A hand lever turns a cam that lifts a cart's drive wheel; this bracket carries the cam's 16 mm shaft 24 mm above a flat steel mount. Measured from the shaft, y across it, the mount has M5 threads at y = −42 and 55. Friction discs press on the bracket's two outer faces, 48 mm apart, with 650 N. Above the cam, a bar 30 mm wide, lying along y, comes down to 40 mm over the mount. The lever swings 100°. There the cam's flat flank stands 15 mm from the shaft's axis on the −y side, leaning 12° outward, and must be stopped against 250 N at a grip 218 mm from the shaft. At rest the cam's nose comes down at y = 31 to 8 mm above the mount, on a 3 mm rubber buffer. 100 a year.

Two faces to rub on and two holes in line make this a channel: 5 mm S235, laser cut and folded, with the shaft's and stop pin's holes reamed. It is zinc plated, which keeps paint off the rubbing faces.

With 48 mm outside there is 38 inside, so the 30 mm bar can dip between the cheeks with 4 mm at each side. The cheeks are 46 mm high. The floor's 5 mm and the buffer's 3 make up the 8 mm under the nose.

A 12 mm dowel through both cheeks, at y = −23.2 and 32.4 mm up, stops the flank 13 mm along from the shaft. It takes 250 × 218/13 = 4.2 kN, which is 35 MPa of bearing in each cheek.

The discs bend each cheek with 650 × 19 = 12 N m. Even if only 60 mm of its 117 mm length works, that is 49 MPa.

The part in CadQuery (millimetres):

```python
"""Cam bracket. z = 0 lies on the mount."""

import math
import cadquery as cq

MOUNT_T = 5
Z_MOUNT = 300
CAM_BASE = 15
CAM_NOSE = 16
CAM_THROW = 31
CAM_SHAFT = 16
CAM_STOP_PIN = 12
CAM_SWING = 100
CAM_CHEEK = 24
CAM_BUFFER = (20, 3)
Z_CAM = Z_MOUNT + MOUNT_T + CAM_BUFFER[1] + CAM_NOSE
CAM_BRACKET_SCREWS = (-42, 55)
CLEARANCE = {3: 3.4, 4: 4.5, 5: 5.5, 6: 6.6, 8: 9}  # ISO 273, medium


def polar(r, degrees):
    return cq.Vector(r * math.cos(math.radians(degrees)), r * math.sin(math.radians(degrees)))


CAM_FLANK = 90 + math.degrees(math.asin((CAM_NOSE - CAM_BASE) / CAM_THROW))
CAM_STOP = polar(CAM_BASE + CAM_STOP_PIN / 2, CAM_SWING + CAM_FLANK) + polar(13, CAM_SWING + CAM_FLANK - 90)

z = Z_CAM - Z_MOUNT
first, last = CAM_BRACKET_SCREWS
middle, length, height = (first + last) / 2, last - first + 20, z + 22

channel = (
    cq.Workplane("XY", origin=(0, middle, 0))
    .box(2 * CAM_CHEEK, length, height, centered=(True, True, False))
    .edges("|Y and <Z")
    .fillet(2 * MOUNT_T)
)
inside = (
    cq.Workplane("XY", origin=(0, middle, MOUNT_T))
    .box(2 * (CAM_CHEEK - MOUNT_T), length + 20, height, centered=(True, True, False))
    .edges("|Y and <Z")
    .fillet(MOUNT_T)
)
bracket = channel.cut(inside).edges("|X").edges(">Z").fillet(6)

screws = (
    cq.Workplane("XY", origin=(0, 0, -1))
    .pushPoints([(0, y) for y in CAM_BRACKET_SCREWS])
    .circle(CLEARANCE[5] / 2)
    .extrude(MOUNT_T + 2)
)
shaft = cq.Workplane("YZ").moveTo(0, z).circle(CAM_SHAFT / 2).extrude(CAM_CHEEK + 1, both=True)
stop_pin = (
    cq.Workplane("YZ")
    .moveTo(CAM_STOP.x, z + CAM_STOP.y)
    .circle(CAM_STOP_PIN / 2)
    .extrude(CAM_CHEEK + 1, both=True)
)

result = bracket.cut(screws).cut(shaft).cut(stop_pin)
```
